The visible outward half of a toy dog's right front leg closes over the joint's clutch and helps to carry the paw. Positions are from the pivot at the inner half's bearing face, with the floor 53.8 mm below. The halves meet about 11 mm outboard, where the inner one has a lip on the inside of its wall, which is 1.6 mm thick in the thigh and 2 mm in the shin. Its two 2.5 mm dowels reach 6 mm past the joint, 28.5 mm ahead and 22.8 down, and 6.5 ahead and 30.8 down. Its hook is 6 mm wide, with its back 13 mm above the pivot and a 0.8 mm upward barb that starts 15.5 mm outboard. The clutch's 14 mm cap reaches 22.7 mm outboard. The paw's top edge falls from 31 mm above the floor in front to 11 mm at the heel, and its screw comes up 22.5 mm outboard, 15 ahead and 35.3 down. The paw may be pulled down with 70 N, shared with the inner half. Make 30,000 yearly.

Nothing should show on this side, so all fastenings are inside or under the paw. I mould the shell in ABS, drawn sideways, and bulge it far enough to clear the turning clutch cap. It is 1.6 mm thick in the thigh and 2 mm in the shin, which stands 0.4 mm proud. Two features lie across the draw: the catch's eye needs a lifter that moves down from under the bar, and the lug's screw hole and the core behind it a slide with two pins from below.

Its lip is the outer half of the wall and laps the inner half's. Two 4.5 mm bosses with 2.75 mm bores, which run on to the wall, take the dowels and fix the halves against sliding.

At the top a catch bar lies just above the hook's back, with an eye behind it for the barb. The halves snap shut there without a screw. At the bottom a lug takes the paw's 2.2 mm screw, which carries about 35 N of a 70 N pull and ties this half to the other through the paw.

Thick feet would leave sink marks on the visible side, so I keep them all under 60% of the wall they stand on. A solid lug would be 4.4 mm thick at its root, on a 2 mm wall. It is therefore cored from below, between its screw and the wall, to two 1.1 mm webs. They are 8 mm high, and the screw's 35 N, 4.6 mm from the wall, bends them at only about 7 MPa. Bores 7.5 mm deep would be enough for the dowels, but would leave the rear boss solid for about 7 mm behind; bored to the wall, it is 1.2 mm thick round its bore there. A plain catch bar would be 1.8 mm thick where it meets the thigh's 1.6 mm wall. Its eye therefore runs on to the wall, and the bar hangs on two upright webs beside it, 4 mm high and 0.9 mm thick at the wall.

The lower edge follows the paw's sloping top, with a 0.3 mm gap where the halves meet. It leans slightly outward and down, so that it leaves the mould. Over 17.7 mm at 0.6 degrees that takes 0.185 mm of the gap, so about 0.1 mm is left at the outermost skin. A gap of 0.2 mm would leave only about 0.015 mm there, and leg and paw might touch.

The part in CadQuery (millimetres):

```python
"""Front leg outer right. The origin lies on the floor under the pivot, in the dog's middle plane; -x is outboard, -y ahead and z up. The pivot at the inner half's bearing face is at (-41.5, 0, 53.8)."""

import math
import cadquery as cq

FADES = (0, 1, 1, 1, 3)
WALL, THIN_WALL, DRAFT = 1.6, 1.6, 0.6
SLOPE = math.tan(math.radians(DRAFT))
LIP_H = 1.2  # torso, head and legs are half shells that meet in a lip, so they show a parting line
SCREW_PILOT = 1.75
TORSO_AT, PITCH, WHEELBASE = (0, 2, 61), 7.5, 110
PIVOT_Z = TORSO_AT[2] - WHEELBASE / 2 * math.sin(math.radians(PITCH))
ANKLE_Z, ANKLE_L, ANKLE_W, ANKLE_RAKE = 21, 23, 17.3, 20  # the seam on the paw: mean height, half length, half width, fall to the heel
FRONT_PAW = (53, -15)
PROUD = 0.4  # how far the shin stands out over the form
CUFF = ((-45, 39), (-27, 40), (-18, 41), (-11, 42), (-3, 39.5), (5, 35), (15, 32), (35, 30))
TIPS, PARTING = (-20, 75), ((ANKLE_Z, FRONT_PAW[0]), (54, 52))
ROWS = (
    (ANKLE_Z, FRONT_PAW[1] - ANKLE_L, FRONT_PAW[1] + ANKLE_L, ANKLE_W, ANKLE_W, ANKLE_RAKE),
    (33, -28, 13, 11.7, 17.5, 14),
    (44, -24.5, 18.5, 10, 18.5, 6),
    (54, -21, 21, 9.5, 19, 0),
    (69, -15, 15, 7, 13.5, 0),
)
FULL, PLAIN = 2.35, 0.15
LEG_PEGS, LEG_PEG_D = ((-13.5, 31), (8.5, 23)), 2.5  # dowels between the halves: y from the paw's middle, and z
HOOK_X, HOOK_UP, HOOK_W, HOOK_T = 57, 12, 6, 2  # a snap hook above the pivot keeps the halves shut at the top
HOOK_Z = PIVOT_Z + HOOK_UP + HOOK_T / 2
CATCH_BAR = 2.4
ANKLE_SCREW_X, ANKLE_SEAT, ANKLE_LUG, ANKLE_GAP = 11, 18.5, (4.4, 8), 0.3  # a screw goes up through the paw into a lug of each half
ANKLE_WEB, CATCH_WEB = 1.1, (0.7, 4)  # lug and catch stand on thin webs, against sink marks: the lug's thickness, and the catch's thickness at its tip and height


def fair(points):
    """The fair curve (a natural cubic spline) through points, as a function; it runs on straight beyond them."""
    xs, ys = zip(*points)
    steps, bends = [b - a for a, b in zip(xs, xs[1:])], [0.0] * len(xs)
    slopes = [(b - a) / h for a, b, h in zip(ys, ys[1:], steps)]
    for i in [*range(1, len(steps))] * 30:
        bends[i] = (6 * (slopes[i] - slopes[i - 1]) - steps[i - 1] * bends[i - 1] - steps[i] * bends[i + 1]) / (2 * (steps[i - 1] + steps[i]))

    def at(x):
        i = min(max(sum(a <= x for a in xs) - 1, 0), len(steps) - 1)
        h, d = steps[i], min(max(x - xs[i], 0), steps[i])
        first, third = slopes[i] - h * (2 * bends[i] + bends[i + 1]) / 6, (bends[i + 1] - bends[i]) / h
        return ys[i] + first * d + bends[i] * d**2 / 2 + third * d**3 / 6 + (first + bends[i] * d + third * d**2 / 2) * (x - xs[i] - d)

    return at


def rails():
    """Middle, half width, depths and rake along the leg, before they fade toward its tips."""
    middle, half = sum(TIPS) / 2, (TIPS[1] - TIPS[0]) / 2
    rows = [(s, (low + high) / 2, (high - low) / 2, below, above, rake) for s, low, high, below, above, rake in ROWS]
    return [fair([(s, sizes[k] / (1 - ((s - middle) / half) ** 2) ** (fade / 2)) for s, *sizes in rows]) for k, fade in enumerate(FADES)]


parting = fair(PARTING)
RAILS = rails()


def squared(angle):
    """The point at an angle on an oval of half sizes 1."""
    c, s = math.cos(angle), math.sin(angle)
    reach = PLAIN + (1 - PLAIN) * (abs(c) ** FULL + abs(s) ** FULL) ** (-1 / FULL)
    return c * reach, s * reach


def spot(t, u, inset=0):
    """The point of the skin at t (0 to pi, from tip to tip) and u (round the section, from the parting), or inset under it."""
    if inset:
        d = 0.0005
        inward = (spot(t, u + d) - spot(t, u - d)).cross(spot(t + d, u) - spot(t - d, u)).normalized()
        return spot(t, u) + inward * inset
    s = sum(TIPS) / 2 - (TIPS[1] - TIPS[0]) / 2 * math.cos(t)
    middle, half, below, above, rake = (rail(s) * math.sin(t) ** fade for rail, fade in zip(RAILS, FADES))
    c, d = squared(u)
    along = s + rake * ((1 - c) ** 2 / 4 - 0.5)
    deep = parting(along) * (1 - abs(d)) + parting(s) * abs(d) + (above if d > 0 else below) * d
    return cq.Vector(deep, middle + half * c, along)


def skin(inset=0, start=-90, sections=28, points=36):
    """The body, lofted through its sections, or the room that lies inset under its skin; each section starts and ends at the angle start."""
    turns = [math.radians(start + 360 * k / points) for k in range(points)]
    rings = [[spot(math.pi * (i + 0.5) / sections, u, inset) for u in turns] for i in range(sections)]
    for end in (0, -1):  # a small flat closes each tip
        level = sum(p.z for p in rings[end]) / points
        rings[end] = [cq.Vector(p.x, p.y, level) for p in rings[end]]
    wires = [cq.Wire.assembleEdges([cq.Edge.makeSpline(ring, periodic=True, parameters=list(range(points + 1)))]) for ring in rings]
    return cq.Workplane(obj=cq.Solid.makeLoft(wires))


def under(line):
    """All below a curve, given by y and z over the paw's middle; it falls outward, for draft."""
    across, down = cq.Vector(70, 0, -70 * SLOPE), cq.Vector(0, 0, -200)
    points = [cq.Vector(FRONT_PAW[0], y, z) - across for y, z in line]
    corners = [points[-1], points[-1] + down, points[0] + down, points[0]]
    edges = [cq.Edge.makeSpline(points), *(cq.Edge.makeLine(a, b) for a, b in zip(corners, corners[1:]))]
    face = cq.Face.makeFromWires(cq.Wire.assembleEdges(edges))
    return cq.Workplane(obj=cq.Solid.extrudeLinear(face, across * 2))


def rim(inset, height):
    """The line that runs round the parting, inset under the skin and so high above it."""
    spots = [spot(abs(math.pi * (k + 0.5) / 40), math.pi * (k < 0), inset) for k in range(-40, 40)]
    return cq.Wire.assembleEdges([cq.Edge.makeSpline([cq.Vector(parting(p.z) + height, p.y, p.z) for p in spots], periodic=True)])


def cone(r1, r2, length, place, way):
    return cq.Workplane(obj=cq.Solid.makeCone(r1, r2, length, cq.Vector(*place), cq.Vector(*way)))


def boss(d, length, place, way):
    """A round boss, d across at its tip, that grows by the draft."""
    return cone(d / 2, d / 2 + length * SLOPE, length, place, way)


def rib(width, height, length, place, way):
    """A rib or pocket, width (along y) by height at its tip, that grows by the draft along way."""
    grow = length * SLOPE
    plane = cq.Plane(origin=place, xDir=(0, 1, 0), normal=cq.Vector(0, 1, 0).cross(cq.Vector(*way)))
    return cq.Workplane(plane).wedge(width, length, height, -grow, -grow, width + grow, height + grow, centered=(True, False, True))


def pilot(d, depth, place, way, lead_in=0.3):
    """A hole for a screw or peg, d across at its chamfered mouth, that narrows along way by the draft."""
    hole = cone(d / 2, d / 2 - depth * SLOPE, depth, place, way)
    return hole.union(cone(d / 2 + lead_in, d / 2 - lead_in, 2 * lead_in, place, way))


OUT, UP, DOWN = (1, 0, 0), (0, 0, 1), (0, 0, -1)

# the lug for the paw's screw, which stands on the wall
lug_x, lug_y = FRONT_PAW[0] + ANKLE_SCREW_X, FRONT_PAW[1]
inside = (
    rib(ANKLE_LUG[0] - 0.1, ANKLE_LUG[1], 15, (lug_x - ANKLE_LUG[0] / 2, lug_y, ANKLE_SEAT + 0.05 + ANKLE_LUG[1] / 2), OUT)
    .cut(pilot(SCREW_PILOT, ANKLE_LUG[1] + 1, (lug_x, lug_y, ANKLE_SEAT - 0.1), UP))
    # the lug is cored from below, to two webs
    .cut(rib(ANKLE_LUG[0] - 2 * ANKLE_WEB - 0.1, 12, ANKLE_LUG[1] + 2, (lug_x + ANKLE_LUG[0] / 2 + 6, lug_y, ANKLE_SEAT + ANKLE_LUG[1] + 1), DOWN))
)

for y, z in LEG_PEGS:  # the bores end at the wall, which stays whole
    place = (parting(z) + 1.2, FRONT_PAW[1] + y, z)
    inside = inside.union(boss(LEG_PEG_D + 2, 25, place, OUT)).cut(pilot(LEG_PEG_D + 0.25, 16, place, OUT))

# the catch for the hook
inside = inside.union(rib(HOOK_W + 1.5, THIN_WALL, CATCH_BAR, (HOOK_X - CATCH_BAR, 0, HOOK_Z + 0.1 + THIN_WALL / 2), OUT))
for s in (1, -1):  # its webs; the barb springs into the eye between them
    inside = inside.union(rib(*CATCH_WEB, 15, (HOOK_X - CATCH_BAR / 2, s * (HOOK_W / 2 + 0.75), HOOK_Z + 0.3 + CATCH_WEB[1] / 2), OUT))

# the leg before its ankle is cut, with the step at the cuff
below_cuff = under(CUFF)
body = skin().cut(below_cuff).union(skin(-PROUD).intersect(below_cuff), glue=True)

# the hollow half ends short of the parting, for its lip
low, high = TIPS[0] - 40, TIPS[1] + 40
beyond = (
    cq.Workplane("XZ")
    .polyline([
        (parting(low) + LIP_H / 2, low),
        (parting(high) + LIP_H / 2, high),
        (parting(high) + LIP_H / 2 - 150, high),
        (parting(low) + LIP_H / 2 - 150, low),
    ])
    .close()
    .extrude(150, both=True)
)
void = skin(WALL).union(beyond).cut(inside)
shell = body.cut(void)

# the outer half of the wall runs on as a lip, and laps the other shell's
edge = max(shell.faces("%PLANE").vals(), key=lambda face: face.Area())
middle = cq.Face.makeFromWires(rim(WALL / 2 - 0.05, LIP_H / 2))
for face in edge.cut(middle).Faces():
    shell = shell.union(cq.Workplane(obj=cq.Solid.extrudeLinear(face, cq.Vector(-LIP_H, 0, 0))), glue=True)

# the seam between leg and paw
seam = [(FRONT_PAW[1] + ANKLE_L * c, ANKLE_GAP + ANKLE_Z + ANKLE_RAKE * ((1 - c) ** 2 / 4 - 0.5)) for c in (k / 4 for k in range(-12, 13))]
piece = shell.cut(under(seam))

result = piece.mirror("YZ")
```
